In a line marking robot, the battery and the paint pump share one open tub. A leaking hose must not wet the battery. Design the partition between them. Positions: x forward from the drive axle, y from the centreline, z up from the ground.

- It closes the tub from side to side: inner faces at y = ±216.5, floor at z = 82.5. The tub is 2.5 mm aluminium sheet with a 2.5 mm inside radius between floor and sides. Slots in its floor drain both sides of the partition.
- The battery ends at x = 151. The nearest paint hose, 8 mm thick, comes down at x = 175.
- Above that hose a union ends at z = 238, starting at x = 168.
- Electrical leads cross over the top, the lowest 3 mm thick with its centre at z = 243.
- The robot shakes on rough turf; the partition must not rattle.
- 200 a year.

The wall only has to stop spray and drips, so 2 mm 5052 sheet is enough. It is laser-cut, folded once and welded into the aluminium tub, which also stops it rattling.

It stands at x = 156, 5 mm from the battery, and fills the full 433 mm between the tub's sides. Its lower corners are cut off by 3 mm to clear the tub's 2.5 mm inside radius. This leaves gaps up to 1.1 mm wide, which the weld must fill; it runs unbroken along the floor and up both sides, so that leaked paint can't creep through.

The top is at z = 236, 2 mm lower than the union's end, so that the two don't knock on rough turf, and 5.5 mm below the lowest lead. A free edge 433 mm long would flutter in thin sheet, so it is folded over into a 10 mm flange. The flange points to the pump side, where it ends at x = 166, 5 mm from the hose and 2 mm short of the union. On the battery side there is no room for it.

A 14 mm flange would be too long. It would end 1 mm from the hose, which could chafe on its edge on rough turf, and it would reach 2 mm under the union, whose drips could run along it to the battery side.

The part in OpenSCAD (millimetres):

```openscad
// Splash wall.

$fn = 96;

WALL = 2.5;
SKIN = 2;
TUB_HALF = 219;
FLOOR_Z = 80;
FLOOR_TOP = FLOOR_Z + WALL;
SPLASH_X = 156;
SPLASH_TOP = 236;

half = TUB_HALF - WALL;
flange = 10;
corner = 3;
radius = SKIN;  // inside of the bend
eps = 0.01;

function arc(centre, r, from, to, steps = $fn / 4) =
    [for (i = [0 : steps])
        let (angle = from + (to - from) * i / steps)
        centre + r * [cos(angle), sin(angle)]];

// Sheet metal of thickness SKIN, bent at the top; x and z of the wall.
module section() {
    back = radius + SKIN;
    centre = [SPLASH_X + back, SPLASH_TOP - back];
    polygon(concat(
        [[SPLASH_X, FLOOR_TOP]],
        arc(centre, back, 180, 90),
        [[SPLASH_X + flange, SPLASH_TOP], [SPLASH_X + flange, SPLASH_TOP - SKIN]],
        arc(centre, radius, 90, 180),
        [[SPLASH_X + SKIN, FLOOR_TOP]]
    ));
}

// Cuts the lower corner at +y.
module corner_cut() {
    translate([SPLASH_X - eps, 0, 0])
        rotate([90, 0, 90])
            linear_extrude(SKIN + 2 * eps)
                polygon([
                    [half - corner - eps, FLOOR_TOP - eps],
                    [half + eps, FLOOR_TOP - eps],
                    [half + eps, FLOOR_TOP + corner + eps]
                ]);
}

difference() {
    rotate([90, 0, 0])
        linear_extrude(2 * half, center = true)
            section();
    corner_cut();
    mirror([0, 1, 0]) corner_cut();
}
```
